- Purpose: ties a plastic tabletop down to a steel rail while letting it grow and shrink.
- Datum: centre of the tabletop's rivet, on the flat underside of the top; x along the rail.
- Rail: its vertical inner wall is 13 mm from the datum; its upper face is level with the underside. The steel tube is 31.75 mm high with 1.5 mm walls and 2.4 mm corner radii.
- Rivet: 4 mm blind rivet with a 12 mm head, set from below by a tool with a 20 mm nose.
- Movement of the rivet over 40 K: up to 4.3 mm either way along x, 1.7 mm across.
- Load: as the top sags it presses on the bracket, about 3.3 Nm at the rail's face.
- Wet use outdoors.
- 12 per table, so 600,000 a year.

A stamped angle in 1.9 mm S235 does this: one leg lies on the rail's wall for welding, the other reaches under the top. At 600,000 a year a progressive die pays, with the bracket parted from strip of its own width.

The slot is 16 × 7.6 mm. Round a 4 mm rivet it gives ±6 mm lengthwise, ample for 4.3 mm. Across, a 7 mm slot would give ±1.5 mm, 0.2 mm less than the 1.7 mm asked, so the rivet would meet the slot's edge before the top has finished moving. 7.6 mm gives ±1.8 mm, which leaves 0.1 mm for the paint on the slot's edge, and the 12 mm head still laps both edges, by 0.4 mm on the narrower side at the end of its travel.

The sagging top bends the angle: 3300 Nmm / (32 × 1.9²/6) = 171 MPa, below the 235 MPa yield. The slot's edge stays 5.4 mm, 2.8 thicknesses, from the start of the bend, so forming does not distort it. The weldable leg is 13 mm high and 32 mm long. Free corners are rounded to 3 mm.

The model, in FreeCAD:

```python
"""Rail bracket. An angle whose leg is welded to the rail; its slot takes a rivet of the top."""

import FreeCAD as App
import Part
from FreeCAD import Vector

BRACKET_L = 32
BRACKET_W = 22
BRACKET_H = 13
BRACKET_T, BRACKET_R, BRACKET_FIX = 1.9, 3, 13
SLOT_L, SLOT_W = 16, 7.6  # the rivets slide along and across as the top grows and shrinks by 40 K


def edges_at(shape, *centres):
    return [e for e in shape.Edges if any(e.CenterOfMass.isEqual(c, 1e-4) for c in centres)]


tip, heel = BRACKET_FIX - BRACKET_W, BRACKET_FIX - BRACKET_T
end = BRACKET_L / 2
outline = [(tip, 0), (tip, -BRACKET_T), (heel, -BRACKET_T), (heel, -BRACKET_H), (BRACKET_FIX, -BRACKET_H), (BRACKET_FIX, 0), (tip, 0)]
profile = Part.Face(Part.makePolygon([Vector(-end, y, z) for y, z in outline]))
part = profile.extrude(Vector(BRACKET_L, 0, 0))
part = part.makeFillet(BRACKET_T, edges_at(part, Vector(0, heel, -BRACKET_T)))
part = part.makeFillet(2 * BRACKET_T, edges_at(part, Vector(0, BRACKET_FIX, 0)))
corners = [Vector(x, tip, -BRACKET_T / 2) for x in (-end, end)]
corners += [Vector(x, (heel + BRACKET_FIX) / 2, -BRACKET_H) for x in (-end, end)]
part = part.makeFillet(BRACKET_R, edges_at(part, *corners))

r = SLOT_W / 2
c = SLOT_L / 2 - r
slot_wire = Part.Wire([
    Part.LineSegment(Vector(-c, -r, 0), Vector(c, -r, 0)).toShape(),
    Part.Arc(Vector(c, -r, 0), Vector(c + r, 0, 0), Vector(c, r, 0)).toShape(),
    Part.LineSegment(Vector(c, r, 0), Vector(-c, r, 0)).toShape(),
    Part.Arc(Vector(-c, r, 0), Vector(-c - r, 0, 0), Vector(-c, -r, 0)).toShape(),
])
slot = Part.Face(slot_wire).extrude(Vector(0, 0, -BRACKET_T))

result = part.cut(slot)
Part.show(result)
```
